This plate is the moving heart of a lift that raises 200 kg: a ball nut pushes it up, and it carries the deck's posts. Positions are from the screw's axis, as sideways, lengthwise.

- Ball nut: 40 body, six M6 on a 51 circle, flange from below.
- Four guide bushes at ±100, ±150: 35 body, 48 square flange on top, four M5 each on a 47 circle.
- Four posts at ±100, ±85, held by M10 screws from below.
- A motor, 60 square, stands 99.8 behind the axis and passes through the plate's level.
- Two end switches ahead have their faces at 59.5. They sense any metal within 4.
- Walls stand 131 to one side and 181 behind.
- Force is 2.2 kN in use and 6 kN against end stops, which also meet the plate at ±100.
- An off-centre rack adds 100 N m, which the guides should take, not the nut.
- 200 a year.

Stiffness comes first: if the plate flexes, the off-centre moment goes into the ball nut. So it is steel, 12 thick; aluminium of that thickness would bend three times as much.

The motor and the switches need room fore and aft, which gives an H. Two side bars, 55 wide, carry the bushes and posts, and a cross bar, 116 deep, carries the nut. The bays between are 140 wide. The cross bar's front edge lies at 58, 1.5 from the switches, so the plate itself trips them. Overall it is 250 x 350, 6 clear of both walls.

The weakest section runs through the nut's bore, where 76 mm remain. Against a stop, 3 kN per side on a lever of about 80 gives 240 N m and 132 MPa. In normal lifting it is 48.

The H is laser-cut from S235. The seats for nut and bushes are then bored in one set-up, because four guides only slide freely if their spacing is true. Lead-ins of 0.5 help the bushes and nut in.

CAD program (FreeCAD, mm):

```python
"""Middle plate."""

import math
import FreeCAD as App
import Part
from FreeCAD import Vector

SIDES = (1, -1)
Z = Vector(0, 0, 1)


def polar(r, degrees):
    return r * math.cos(math.radians(degrees)), r * math.sin(math.radians(degrees))


def corners(x, y):
    return [(sx * x, sy * y) for sx in SIDES for sy in (-1, 1)]


def bolt_circle(pcd, angles=(45, 135, 225, 315)):
    return [polar(pcd / 2, a) for a in angles]


FREE = {3: 3.4, 4: 4.5, 5: 5.5, 6: 6.6, 8: 9, 10: 11}
LEAD_IN = 0.5  # at the mouths of seats
COLUMNS = corners(100, 150)
POST_X = 100
POST_Y = 85
POSTS = corners(POST_X, POST_Y)
MIDDLE_W = 250
MIDDLE_L = 350
PLATE_T = 12
BAY_W = 140
WAIST = 58
GUIDE_D = 35
GUIDE_BOLTS = bolt_circle(47)
BALL_NUT_D = 40
BALL_NUT_BOLTS = bolt_circle(51, (0, 45, 135, 180, 225, 315))


def holes(d, points):
    return [Part.makeCylinder(d / 2, PLATE_T, Vector(x, y, 0)) for x, y in points]


def lead_ins(d, points, z, up=Z):
    """Chamfers the mouths of holes in the face at z."""
    return [
        Part.makeCone(d / 2 - LEAD_IN, d / 2 + LEAD_IN, 2 * LEAD_IN,
                      Vector(x, y, z) - up * (2 * LEAD_IN), up)
        for x, y in points
    ]


def h_plate(w, length, gap, waist):
    """Two side bars and a cross bar; the motor and the switches stand between them."""
    outline = Part.makeBox(w, length, PLATE_T, Vector(-w / 2, -length / 2, 0))
    outline = outline.cut([
        Part.makeBox(gap, length, PLATE_T, Vector(-gap / 2, y, 0))
        for y in (waist, -waist - length)
    ])
    uprights = [e for e in outline.Edges if e.BoundBox.ZLength > PLATE_T / 2]
    return outline.makeFillet(14, uprights)


plate = h_plate(MIDDLE_W, MIDDLE_L, BAY_W, WAIST)
plate = plate.cut(
    holes(BALL_NUT_D, [(0, 0)])
    + holes(6, BALL_NUT_BOLTS)
    + holes(GUIDE_D, COLUMNS)
    + holes(5, [(x + u, y + v) for x, y in COLUMNS for u, v in GUIDE_BOLTS])
    + holes(FREE[10], POSTS)
)
plate = plate.cut(
    lead_ins(GUIDE_D, COLUMNS, PLATE_T)
    + lead_ins(BALL_NUT_D, [(0, 0)], 0, Vector(0, 0, -1))
)

result = plate
Part.show(result)
```
